Four a year: the pivot for a hand-turned door latch on a drone. The latch must turn freely by hand, yet stay where it is left, with the screw fully tight.

From the mounting face outward, the stack is:
- a washer, 1.6 mm thick with an 8.4 mm bore
- the latch, 3 mm thick with an 8 mm reamed bore, in anodised aluminium
- a disc spring, 16 mm outside and 8.2 mm bore, 0.9 mm high when free; it gives about 150 N at 0.55 mm

An M5 screw goes through the middle into a threaded insert, whose 7.9 mm head is flush with the mounting face. The latch swings 60° and sees drizzle and vibration.

A tight screw and a free latch need a solid spacer between them. The bush stands on the insert's head and takes the whole clamp force, so only the spring presses on the latch.

Its length under the flange sets that pressure: 1.6 + 3 + 0.55 = 5.15 mm. The spring is then held at its 150 N height, however hard the screw is tightened.

The journal is 7.92 mm, which leaves 0.08 mm of play in the latch. The flange is 15 mm across and 1.5 mm thick, and covers the spring's inner edge, where it bears. The bore is 5.3 mm for the M5 screw, and a 0.3 mm chamfer leads the bush in.

It is turned from stainless 303, which cuts well and stands up to drizzle. Journal and shoulder are cut in one chucking, so that the flange runs square to the pivot.

The part in CadQuery (millimetres):

```python
"""Latch bush."""

import cadquery as cq

LATCH_T = 3
LATCH_LIFT, LATCH_SPRING, BUSH_D, BUSH_FLANGE = 1.6, 0.55, 8, (15, 1.5)
BUSH_L = LATCH_LIFT + LATCH_T + LATCH_SPRING
BUSH_PLAY, BUSH_BORE = 0.08, 5.3


def make_latch_bush():
    return (
        cq.Workplane("XY")
        .circle((BUSH_D - BUSH_PLAY) / 2)
        .extrude(BUSH_L)
        .faces(">Z")
        .workplane()
        .circle(BUSH_FLANGE[0] / 2)
        .extrude(BUSH_FLANGE[1])
        .faces("<Z")
        .edges()
        .chamfer(0.3)
        .faces(">Z")
        .workplane()
        .hole(BUSH_BORE)
    )


result = make_latch_bush()
```
